Ten decks a year are needed to carry the upper five winch drives of an indoor robot hand. From the deck's centre, with angles anticlockwise from the front, the drives' 38 x 25 mm frames sit at 50.8 mm radius from 44.5° in 72° steps, long side tangential. Each is held by M2 screws from below on 29 x 18 mm. Columns 38 mm across clamp the deck from both sides; each has a 10.6 mm spigot 1.2 mm long, and an M8 screw and a 3 mm dowel (10 mm radius, 180°) pass through. Five 2 mm tendon tubes cross at 34.2 mm radius, from 54.3° in 72° steps, slanting by up to 30°. A lead with a 9.9 x 3.9 mm plug passes at 53 mm radius, 152.5°. The worst drive pulls 12 N up at 46 mm radius and 16 N inward, 26 mm above the deck. The tubes should remain visible.

The tubes have to be seen through the deck, so it is clear acrylic, laser-cut and then annealed. At 3 mm thick it has room for both columns' spigots, which take up 2 x 1.2 = 2.4 mm inside the 11 mm centre hole.

At the column's edge the worst drive gives 12 x 27 + 16 x 26 = 740 N mm. Spread over 40 mm of width, that is 6 x 740 / (40 x 9) = 12 MPa, with a higher value at the screw holes.

The tube holes are plain and square to the sheet, so one flat cut makes them all. Each is as wide as its tube's slant asks, in 0.5 mm steps. The lead's plug measures 10.6 mm corner to corner and passes a 16 mm hole. That hole is repeated in all five gaps between the drives; four are spare. The disc is 152.4 mm across and leaves 10 mm outside the frames' corners.

CAD program (FreeCAD, mm):

```python
"""Middle plate, the deck. Its front is -y and its underside lies at z = 0; the tubes are worked out at its height in the tower."""

import math
import FreeCAD as App
import Part
from FreeCAD import Vector

PLATE_D, PLATE_T = 152.4, 3
FOOT_H = 7
FOOT_R = 53
COLUMN_H = 72
SPIGOT_HOLE = 11
DOWEL_R = 10
DOWEL_AZIMUTH = 180
DOWEL_HOLE = 3.4
SPACER_H = 12.7
M2_CLEAR = 2.4
LEAD_HOLE_D = 16
PER_TIER, SERVO_R, SERVO_AZIMUTH = 5, 50.8, 8.5
STEP = 360 / PER_TIER
BOTTOM_TOP = FOOT_H + PLATE_T
MIDDLE_TOP = BOTTOM_TOP + COLUMN_H + PLATE_T
ROUTING_TOP = MIDDLE_TOP + COLUMN_H + PLATE_T
WRIST_Z = ROUTING_TOP + SPACER_H + PLATE_T
FRAME_T = 4
FRAME_HOLE_X = 14.5
FRAME_HOLE_Y = 9
CASE_H = 50
AXIS_Z = FRAME_T + CASE_H - 11.5
HORN_X = 21
DRUM_D = 40
WINCH_W = 7
GROOVE_X = HORN_X + WINCH_W / 2
TENDON_D, TUBE_D = 0.5, 2
LINE_R = (DRUM_D + TENDON_D) / 2
LOWER_DROP_Y = 27  # each tube passes its last plate in the plane of its winch's groove, so far in from the servo's middle; the lower ones pass inside the upper servos
BEND_R, TUBE_TAIL = 8, 12  # of a tube's middle; how far it runs on below its last plate
WRIST_HOLE_INSET = 2
WRIST_HOLE_SHARE = 0.052
HEM_Z = 3
PALM = (-33, 41, -36, 11, 2.6)  # at the glove's hem: x from, x to, palm side, back, fullness
TENDONS = [  # from the little finger's side, on drives chosen so that the tubes run nearly straight and no two meet: name, drive
    ("little flexor", 2),
    ("thumb opposer", 8),
    ("ring knuckle", 7),
    ("ring flexor", 3),
    ("middle knuckle", 4),
    ("middle flexor", 9),
    ("index knuckle", 0),
    ("index flexor", 1),
    ("thumb adductor", 6),
    ("thumb flexor", 5),
]


def station(k):
    """Where drive k stands: 0 to 4 on the bottom plate, 5 to 9 on the middle plate."""
    upper = k >= PER_TIER
    turn = App.Rotation(Vector(0, 0, 1), SERVO_AZIMUTH + STEP * (k + upper / 2))
    spot = Vector(0, -SERVO_R, MIDDLE_TOP if upper else BOTTOM_TOP)
    return App.Placement(turn.multVec(spot), turn)


def polar(radius, azimuth, z=0):
    return Vector(radius * math.sin(math.radians(azimuth)), -radius * math.cos(math.radians(azimuth)), z)


def on(place, x, y, z):
    return place.multVec(Vector(x, y, z))


def plan(points):
    return [(p.x, p.y) for p in points]


LOWER, UPPER, DRIVES = range(PER_TIER), range(PER_TIER, 2 * PER_TIER), range(2 * PER_TIER)
FRAME_HOLES = [(x, y) for x in (FRAME_HOLE_X, -FRAME_HOLE_X) for y in (FRAME_HOLE_Y, -FRAME_HOLE_Y)]
BETWEEN_UPPER = plan(polar(FOOT_R, SERVO_AZIMUTH + STEP * k) for k in LOWER)
DOWEL_AT = plan([polar(DOWEL_R, DOWEL_AZIMUTH)])


def oval(a, b, n, shares):
    """Points at these shares of the way round an oval of fullness n, from the middle of its back."""

    def spot(t):
        r = (abs(math.sin(t)) ** n + abs(math.cos(t)) ** n) ** (-1 / n)
        return r * a * math.sin(t), r * b * math.cos(t)

    turns = [math.tau * i / 360 for i in range(361)]
    fine = [spot(t) for t in turns]
    run = [0]
    for p, q in zip(fine, fine[1:]):
        run.append(run[-1] + math.dist(p, q))
    for share in shares:
        way = share * run[-1]
        i = max(j for j, r in enumerate(run[:-1]) if r <= way)
        yield spot(turns[i] + turns[1] * (way - run[i]) / (run[i + 1] - run[i]))


def wrist(inset, shares):
    """Points round the wrist at the glove's hem, set in from it."""
    x0, x1, y0, y1, n = PALM
    return [Vector((x0 + x1) / 2 + u, (y0 + y1) / 2 + v, 0) for u, v in oval((x1 - x0) / 2 - inset, (y1 - y0) / 2 - inset, n, shares)]


WRIST_HOLES = wrist(WRIST_HOLE_INSET, [0.5 + WRIST_HOLE_SHARE * (4.5 - i) for i in DRIVES])


def level(p, z):
    return Vector(p.x, p.y, z)


def at_height(points, z):
    """Where a falling line passes that height, and the way it heads there."""
    a, b = next((a, b) for a, b in zip(points, points[1:]) if a.z >= z > b.z)
    return a + (b - a) * ((a.z - z) / (a.z - b.z)), (b - a).normalize()


def meets_drum():
    """The angle above the level at which the line from the last plate touches the drum, on the column's side."""
    y, z = LOWER_DROP_Y, COLUMN_H + PLATE_T / 2 - AXIS_Z
    return math.atan2(z, y) - math.acos(LINE_R / math.hypot(y, z))


def line_corners(i):
    """From the glove's hem to the drum of a lower drive."""
    k, hole = TENDONS[i][1], WRIST_HOLES[i]
    drop, angle = on(station(k), GROOVE_X, LOWER_DROP_Y, 0), meets_drum()
    return [
        level(hole, WRIST_Z + HEM_Z),
        level(hole, WRIST_Z - PLATE_T),
        level(drop, MIDDLE_TOP - PLATE_T / 2),
        on(station(k), GROOVE_X, LINE_R * math.cos(angle), AXIS_Z + LINE_R * math.sin(angle)),
    ]


def tube_line(i):
    """Points from the hem to the tube's end, which aims at the groove; each corner is rounded."""
    corners, line = line_corners(i), []
    for a, corner, b in zip(corners, corners[1:], corners[2:]):
        before, after = (corner - a).normalize(), (b - corner).normalize()
        half = before.getAngle(after) / 2
        lead, sag = BEND_R * math.tan(half), BEND_R * (1 / math.cos(half) - 1)
        line += [corner - before * lead, corner + (after - before).normalize() * sag, corner + after * lead]
    outlet, aim = at_height(corners, MIDDLE_TOP - PLATE_T)
    return [corners[0], *line, outlet + aim * TUBE_TAIL]


def tube_holes(top):
    """A hole for each tube that passes this plate, in steps of 0.5: as wide as the tube's slant asks."""
    holes = []
    for i in (i for i in DRIVES if TENDONS[i][1] in LOWER):
        (p, above), (q, below) = [at_height(tube_line(i), z) for z in (top, top - PLATE_T)]
        width = math.dist(*plan([p, q])) + TUBE_D / min(-above.z, -below.z)
        holes.append((math.ceil(2 * width + 0.3) / 2, plan([(p + q) * 0.5])))
    return holes


def frame_holes(tier):
    return plan(on(station(k), x, y, 0) for k in tier for x, y in FRAME_HOLES)


COLUMN_HOLES = [(SPIGOT_HOLE, [(0, 0)]), (DOWEL_HOLE, DOWEL_AT)]
PLATE_HOLES = [  # diameter, centres
    (M2_CLEAR, frame_holes(UPPER)),
    *tube_holes(MIDDLE_TOP),
    (LEAD_HOLE_D, BETWEEN_UPPER),
    *COLUMN_HOLES,
]

plate = Part.makeCylinder(PLATE_D / 2, PLATE_T)
holes = [Part.makeCylinder(d / 2, PLATE_T + 2, Vector(x, y, -1)) for d, centres in PLATE_HOLES for x, y in centres]

result = plate.cut(holes)
Part.show(result)
```
